The lid of a pool robot's motor housing must stay watertight at 4 m depth, and be opened for repair and closed again. Its flat rim has a groove 3.8 mm wide and 2.3 mm deep, whose centre line is a rectangle of 87.7 x 267.7 mm with corners of 10.85 mm radius; the mating flange is flat plastic, drawn down onto the rim by 18 screws 30 to 60 mm apart. Chlorinated water presses from outside with 0.04 MPa, and 40,000 seals are needed a year.

Plastic flanges bow a little between screws, so the seal should be soft to close and still have travel in hand. A round cord does this better than a flat gasket. With a 3 mm section in a 2.3 mm groove it is squeezed by 0.7 mm, or 23 %, which leaves reserve where the flange lifts slightly.

The rubber also needs somewhere to go. Its section is 7.1 mm² and the groove's is 8.7 mm², so it fills about 81 % and never holds the flanges apart.

It is pressed in nitrile rubber as a closed loop on the groove's own centre line. A cord cut to length would be cheaper to start with, but its glued joint is a likely leak. The moulded corners also lie in the groove without being held, which helps when the lid is refitted.

The model, in OpenSCAD:

```openscad
// Box gasket. A round cord, squeezed by 23% in the lid's groove.

$fn = 96;

BOX_X = 45;
BOX_Y = 135;
BOX_WALL = 3.5;
BOX_R = 12;
GASKET = 3;

inset = BOX_WALL / 2 - 0.6;

// A round cord of diameter d, laid round a rectangle of half sizes x and y with corner radius r.
module cord_loop(x, y, r, d) {
    steps = $fn / 4;
    rings = 4 * (steps + 1);
    signs = [[1, 1], [-1, 1], [-1, -1], [1, -1]];

    points = [
        for (k = [0:3], i = [0:steps], j = [0:$fn - 1])
            let (
                a = 90 * (k + i / steps),
                t = 360 * j / $fn,
                reach = r + d / 2 * cos(t)
            )
            [
                signs[k][0] * (x - r) + reach * cos(a),
                signs[k][1] * (y - r) + reach * sin(a),
                d / 2 * sin(t)
            ]
    ];

    faces = [
        for (i = [0:rings - 1], j = [0:$fn - 1])
            let (
                here = i * $fn,
                after = (i + 1) % rings * $fn,
                next = (j + 1) % $fn
            )
            [here + j, here + next, after + next, after + j]
    ];

    polyhedron(points, faces, convexity = 4);
}

cord_loop(BOX_X - inset, BOX_Y - inset, BOX_R - inset, GASKET);
```
